- One length of the air actuator on the back of a therapy glove's index finger. It lies over the middle joint, curls it under pressure and straightens it under vacuum.
- Datum: the middle of three clips, over the joint. The other two stand before and behind it, 27.4 mm away in a straight line on the half-closed hand. Each is turned 35 degrees from the last, all in one plane.
- Every clip is 7 mm long, with a 9.2 mm round seat.
- At each end clip it joins the next length, airtight, over 5 mm. The one behind offers an 8.2 mm bore; the one ahead an 8.2 mm outside diameter.
- The joint's axis lies 21.5 mm under the actuator's axis and turns 0 to 90 degrees. It needs 0.15 N m either way, from 90 degrees to some 10 degrees short of straight.
- The cloth lies 13 mm under the actuator's axis.
- Air at -60 to +100 kPa, limit 120 kPa; some 220,000 cycles.
- 20,000 a year.

Turning the joint 90 degrees takes 1.57 × 21.5 = 34 mm, or 17 mm from each of two folded sections. A section is 21 mm long at rest with five folds, 18 mm over the crests and 11 mm in the roots. Its flanks hold about 41 mm of wall, so it never pulls taut.

The mean area of 165 mm² gives 9.9 N at -60 kPa and 0.21 N m at the joint. The folds' spring takes part of that, so the wall is only 0.4 mm of soft TPV. I expect about 0.14 N m to be left on a straight finger, so the spring takes 0.07 there. It is slack at 50 degrees, so at 10 degrees it takes four fifths of that, and 0.21 - 0.06 = 0.15 N m is left: just the need, with no margin, to be tested. Curling is as tight at its far end: at +100 kPa I expect about 0.15 N m on a finger bent 90 degrees, again with no margin, to be tested.

It is blown already bent, 35 degrees a section, so it rests on the half-closed hand and the spring is shared between both directions.

The middle and front necks are plain, 9 mm outside, and sit in their clips. The rear neck is 8.2 mm outside and goes into the length behind; the front one has an 8.2 mm bore for the length ahead, so lengths fuse end to end. The parison must follow the bend; the crests need 0.2 mm on first parts.

The part in CadQuery (millimetres):

```python
"""Bellows hooked."""

import math
import cadquery as cq

CREST_D, ROOT_D, NECK_D = 18, 11, 9
CREST_R, ROOT_R = 0.7, 0.3
BELLOWS_WALL = 0.4
SPIGOT_D, LAP = NECK_D - 2 * BELLOWS_WALL, 5  # the rear neck of a length is fused into the front neck of the one before
BELLOWS = {"eased": (25, 21, 5), "arched": (45, 21, 5), "curled": (58, 21, 5), "hooked": (70, 21, 5),
           "little": (48, 18, 5), "thumb": (15, 14.5, 4), "thumb knuckle": (75, 18, 4)}
CLIP_L = 7
NECK_L = CLIP_L / 2


def arc(radius, angle):
    """The step along an arc that starts along x and bends toward -z."""
    return cq.Location((0, 0, -radius), (0, 1, 0), angle) * cq.Location((0, 0, radius))


def on_axis(kind, s):
    """The place s along the axis of a length, from its middle neck."""
    bend, folded, _ = BELLOWS[kind]
    neck = min(max(s, -NECK_L), NECK_L)
    run = min(max(s - neck, -folded), folded)
    bent = arc(folded / math.radians(bend / 2), bend / 2 * run / folded)
    return cq.Location((neck, 0, 0)) * bent * cq.Location((s - neck - run, 0, 0))


def fold_rounds(kind):
    """The rounds of the wall from the spigot on: place along the axis, diameter of the bellows there, radius (negative in a root)."""
    _, folded, folds = BELLOWS[kind]
    rounds = []
    for start, neck in ((-NECK_L - folded, SPIGOT_D), (NECK_L, NECK_D)):
        sizes = [neck, *[CREST_D, ROOT_D] * folds][:-1] + [NECK_D]
        rounds += [(start + folded * k / (2 * folds), d, CREST_R if k % 2 else -ROOT_R) for k, d in enumerate(sizes)]
    return rounds


def bellows_end(kind, way):
    """The rear (-1) or front (1) end of a length."""
    return on_axis(kind, way * (CLIP_L + BELLOWS[kind][1] + LAP / 2))


def position(location):
    """The point a location stands at."""
    return cq.Vector(*location.toTuple()[0])


def turned(vector, angle):
    """The vector turned about y, in degrees."""
    return position(cq.Location((0, 0, 0), (0, 1, 0), angle) * cq.Location(vector.toTuple()))


def bellows_side(kind, way, wall, past):
    """The outline on the outside (1) or inside (-1) of the bend: five points on each round, and one at each end."""
    rounds = [(position(on_axis(kind, s) * cq.Location((0, 0, way * (d / 2 - r)))), r - wall)
              for s, d, r in fold_rounds(kind)]
    ends = [cq.Plane(bellows_end(kind, end) * cq.Location((end * past, 0, way * (d / 2 - wall))))
            for end, d in ((-1, SPIGOT_D), (1, NECK_D))]

    flanks = []
    for (a, p), (b, q) in zip(rounds, rounds[1:]):
        span = b - a
        flanks.append(turned(span.normalized(), -way * math.degrees(math.acos((p - q) / span.Length))))

    normals = [ends[0].zDir * way, *flanks, ends[1].zDir * way]
    arcs = []
    for (centre, r), a, b in zip(rounds, normals, normals[1:]):
        sweep = math.copysign(math.degrees(a.getAngle(b)), way * r)
        arcs.append([centre + turned(a, sweep * k / 4) * r for k in range(5)])
    return [[ends[0].origin], *arcs, [ends[1].origin]]


def ring(top, low):
    """The circle across the bellows through a point on each side."""
    across = top - low
    plane = cq.Plane(origin=(top + low) * 0.5, xDir=(0, 1, 0), normal=cq.Vector(0, 1, 0).cross(across))
    return cq.Workplane(plane).circle(across.Length / 2).val()


def bellows_shape(kind, wall=0, past=0):
    """The outside of a length, or with a wall the room in it; its necks may run past their ends."""
    sides = [bellows_side(kind, way, wall, past) for way in (1, -1)]
    rounds = [[ring(top, low) for top, low in zip(*pair)] for pair in zip(*sides)]
    bands = rounds[1:-1] + [[a[-1], b[0]] for a, b in zip(rounds, rounds[1:])]

    faces = [cq.Face.makeFromWires(rounds[0][0]), cq.Face.makeFromWires(rounds[-1][0])]
    for band in bands:
        # only the skin of each band, without its flat caps
        faces += [face for face in cq.Solid.makeLoft(band).Faces() if face.geomType() != "PLANE"]
    return cq.Workplane(obj=cq.Solid.makeSolid(cq.Shell.makeShell(faces)))


kind = "hooked"

outside, room = bellows_shape(kind), bellows_shape(kind, BELLOWS_WALL, 1)

result = outside.cut(room)
```
